A robot's front wheels are steered by a toothed bar that slides 48 mm each way from its centre. It runs in two plain bushes, 20 mm bore, each lying 112.5 to 124 mm from the middle. A pinion of module 2 with 20 teeth, 20 mm wide, sits above the middle with its axis 26 mm over the bar's, and a sprung saddle backs the bar from below. Ball joints with M12 studs screw into both ends; their balls sit 186 mm from the middle and their sockets stop against the bushes. The pinion pushes with up to 3,600 N; at full travel a tie rod also pulls 800 N sideways. Rubber bellows seal both ends, and air must pass between them. 150 a year.

The pinion's axis puts the pitch line 6 mm above the bar's axis. So I mill a flat at 8 mm and cut 19 tooth gaps of module 2 below it. They cover 119 mm, and the 96 mm stroke stays within them. The flat is 128 mm long: at full travel it ends 0.5 mm short of the bush, which thus always runs on round bar.

At 3,600 N the teeth see about 3,600 / (16 x 2 x 0.48) = 234 MPa at the root. The sideways pull, 110 mm outside the bush, gives 88 N m, or about 140 MPa where the teeth begin. Heat-treated 42CrMo4 bright bar bears both.

The bar is 344 mm long and tapped M12, 20 mm deep, at both ends. A round groove along the top, 1.8 mm deep, lets air pass the bushes from one bellows to the other.

CAD program (build123d, mm):

```python
"""Rack. Along y, with its teeth upward and a gap in the middle."""

import math
from build123d import *

LEFT = -1
RIGHT = 1
SIDES = (LEFT, RIGHT)
RACK_D = 20
RACK_HALF = 172
RACK_GAPS = 19
RACK_FLAT = 8
RACK_FLAT_L = 128
MODULE = 2
BACKLASH = 0.1
RACK_PITCH_Z = RACK_FLAT - MODULE
VENT_D, VENT_DEEP = 4, 1.8  # a round groove along the rack's top lets the air pass the bushes, from one bellows to the other
RACK_THREAD = 20
X, Y, Z = Vector(1, 0, 0), Vector(0, 1, 0), Vector(0, 0, 1)
UP = (Align.CENTER, Align.CENTER, Align.MIN)


def at(point, z=Z, x=None):
    """The place of a piece whose own z points along z."""
    z = Vector(z).normalized()
    return Location(Plane(Vector(point), x_dir=x or (Y if abs(z.X) > 0.3 else X), z_dir=z))


def outline(*corners):
    """A polygon; a third number on a corner is its radius."""
    with BuildSketch(mode=Mode.PRIVATE) as shape:
        turn = sum(a[0] * b[1] - a[1] * b[0] for a, b in zip(corners, corners[1:] + corners[:1]))
        Polygon(*[c[:2] for c in (corners if turn > 0 else corners[::-1])], align=None)
        for u, v, radius in (c for c in corners if len(c) == 3):
            fillet(shape.vertices().sort_by_distance((u, v, 0))[0], radius)
    return shape.sketch


def both_halves(half):
    """The corners of an outline that is symmetric about its first coordinate's zero."""
    return [*half, *[(-c[0], *c[1:]) for c in half[::-1]]]


def turned(*corners):
    """A solid of revolution about z from its (radius, z) corners."""
    return Solid.revolve((Plane.XZ * outline(*corners)).face(), 360, Axis.Z)


def blind(places, diameter, depth, core=None):
    """Blind holes that end in the point of the drill; core is the tap drill under a thread."""
    r, tip = diameter / 2, (core or diameter) / 2
    tail = [(tip, -depth), (tip, -depth - 3), (0, -depth - 3 - 0.364 * tip)] if core else [(0, -depth - 0.364 * tip)]
    hole = turned((0, 0), (r, 0), (r, -depth), *tail)
    with Locations(*places):
        add(hole, mode=Mode.SUBTRACT)


pitch, lean = math.pi * MODULE, math.tan(math.radians(20))
width = lambda z: (pitch / 2 + BACKLASH) / 2 + (z - RACK_PITCH_Z) * lean
with BuildPart() as rack:
    Cylinder(RACK_D / 2, 2 * RACK_HALF, rotation=(90, 0, 0))
    with Locations((0, 0, RACK_FLAT)):
        Box(RACK_D, RACK_FLAT_L, RACK_D, align=UP, mode=Mode.SUBTRACT)
    with Locations((0, 0, RACK_D / 2 - VENT_DEEP + VENT_D / 2)):
        Cylinder(VENT_D / 2, 2 * RACK_HALF, rotation=(90, 0, 0), mode=Mode.SUBTRACT)
    with BuildSketch(Plane.YZ):
        with GridLocations(pitch, 0, RACK_GAPS, 1):
            add(outline(*both_halves([(width(z), z) for z in (RACK_PITCH_Z - 1.25 * MODULE, RACK_D / 2)])))
    extrude(amount=RACK_D, both=True, mode=Mode.SUBTRACT)
    blind([at((0, s * RACK_HALF, 0), Y * s) for s in SIDES], 12, RACK_THREAD, core=10.2)  # tapped M12

result = rack.part
```
